- Carries a robot's torso on the output of its waist drive and turns with it, ±90°.
- Datum: the drive's output face, on the vertical axis. It has a 26 mm centring bore 5 mm deep, six M4 threads on a 34 mm circle, and three 4 mm pins on the same circle, midway between screws and 3 mm high. The face is 46 mm across and stands 1 mm above the drive's fixed case, which is 66 mm across and must not be touched.
- The torso's base plate lies 41 mm above the datum. It has a 26 mm bore, six 4.5 mm holes in line with the drive's threads, and a radial slot 4.05 mm wide, 22 mm from the axis, for a 4 mm dowel.
- The main harness runs up the middle through the drive's 20 mm bore.
- A 70 mm hole in the torso's shell surrounds the part.
- Loads: 210 N down, 45 N m of bending, 34 N m of peak drive torque.
- Ten a year, for dry rooms.

Everything here lies round one axis, so the hub is turned from 6061 bar: 66 mm across, 41 mm high, with a 20 mm bore that continues the drive's. It clears the shell by 2 mm all round.

A pilot of 25.95 mm at each end does the centring. The lower one is 4 mm long, 1 mm longer than the drive's pins, so the hub is centred before the pins touch. Their slots are radial and 4.1 mm wide, so they clock and drive without fighting the pilot.

Six 4.5 mm holes run the full height. One set of long M4 screws then clamps base plate, hub and drive together. Under 45 N m the most loaded screw sees 4 × 45 / (6 × 0.034) = 0.9 kN, well below its preload.

On top, a reamed hole 8 mm deep holds the dowel by a 0.02 mm press and sets the torso's heading. The hub is painted on its outside only. Pilots, end faces, slots and holes are masked: a coat of 0.05 mm would bring the pilots to 26.05 mm, too big for their 26 mm bores, and paint between the clamped faces would creep and slacken the screws.

CAD program (CadQuery, mm):

```python
"""Waist hub."""

import math
import cadquery as cq

CLEARANCE = 4.5  # M4
DOWEL_D, DOWEL_HOLE = 4, 8
EDGE, SMALL_EDGE = 0.5, 0.3  # lead-in chamfers
PIN_PRESS = 0.02  # off the diameter of a dowel's hole
REAMED_OFF, JIG_POINT = 0.1, 118  # what a reamer takes off the diameter; the point of a twist drill, degrees
PILOT_PLAY = 0.05  # off the diameter of a turned pilot
PILOT_LENGTH = 2

# Waist actuator
OUT_PCD, OUT_SCREWS, OUT_PIN = 34, 6, 4
PILOT, PINS = 26, 3
PILOT_LEAD = 1  # a pilot is so much longer than the pins beside it (`PINS`), and centres before they touch
SLOT_PLAY, SLOT_TRAVEL, SLOT_DEEP = 0.1, 0.6, 4  # radial, so that the pins only clock and drive

HUB_D, HUB_HIGH, HUB_BORE, DOWEL_Y = 66, 41, 20, 22

pilot_d = PILOT - PILOT_PLAY
pilot_length = PINS + PILOT_LEAD

# The turned body, with a pilot at each end
part = (
    cq.Workplane("XY")
    .circle(HUB_D / 2)
    .extrude(HUB_HIGH)
    .union(
        cq.Workplane("XY", origin=(0, 0, -pilot_length))
        .circle(pilot_d / 2)
        .extrude(pilot_length + HUB_HIGH + PILOT_LENGTH)
    )
    .cut(
        cq.Workplane("XY", origin=(0, 0, -pilot_length))
        .circle(HUB_BORE / 2)
        .extrude(pilot_length + HUB_HIGH + PILOT_LENGTH)
    )
)
part = part.faces("<Z or >Z").edges().chamfer(EDGE)
part = part.edges(cq.selectors.RadiusNthSelector(-1)).chamfer(1)

# Slots for the pins of the actuator's output, between every other two screws, with a lead-in
slot_wide = OUT_PIN + SLOT_PLAY
part = part.cut(
    cq.Workplane("XY")
    .polarArray(OUT_PCD / 2, 30, 360, OUT_SCREWS // 2)
    .slot2D(SLOT_TRAVEL + slot_wide, slot_wide)
    .extrude(SLOT_DEEP)
)
part = (
    part.edges()
    .filter(lambda e: abs(e.Center().z) < 1e-4 and e.Length() < 2 * slot_wide)
    .chamfer(SMALL_EDGE)
)

# Clearance holes on the bolt circle of the output flange
part = part.cut(
    cq.Workplane("XY")
    .polarArray(OUT_PCD / 2, 0, 360, OUT_SCREWS)
    .circle(CLEARANCE / 2)
    .extrude(HUB_HIGH)
)

# Reamed dowel hole; blind, it ends in the point of the drill that goes before the reamer
dowel_r = (DOWEL_D - PIN_PRESS) / 2
drill_r = dowel_r - REAMED_OFF / 2
floor = HUB_HIGH - DOWEL_HOLE
dowel_hole = (
    cq.Workplane("XZ")
    .polyline([
        (0, HUB_HIGH),
        (dowel_r, HUB_HIGH),
        (dowel_r, floor),
        (drill_r, floor),
        (0, floor - drill_r / math.tan(math.radians(JIG_POINT / 2))),
    ])
    .close()
    .revolve(360, (0, 0, 0), (0, 1, 0))
    .translate((0, DOWEL_Y, 0))
)

result = part.cut(dowel_hole)
```
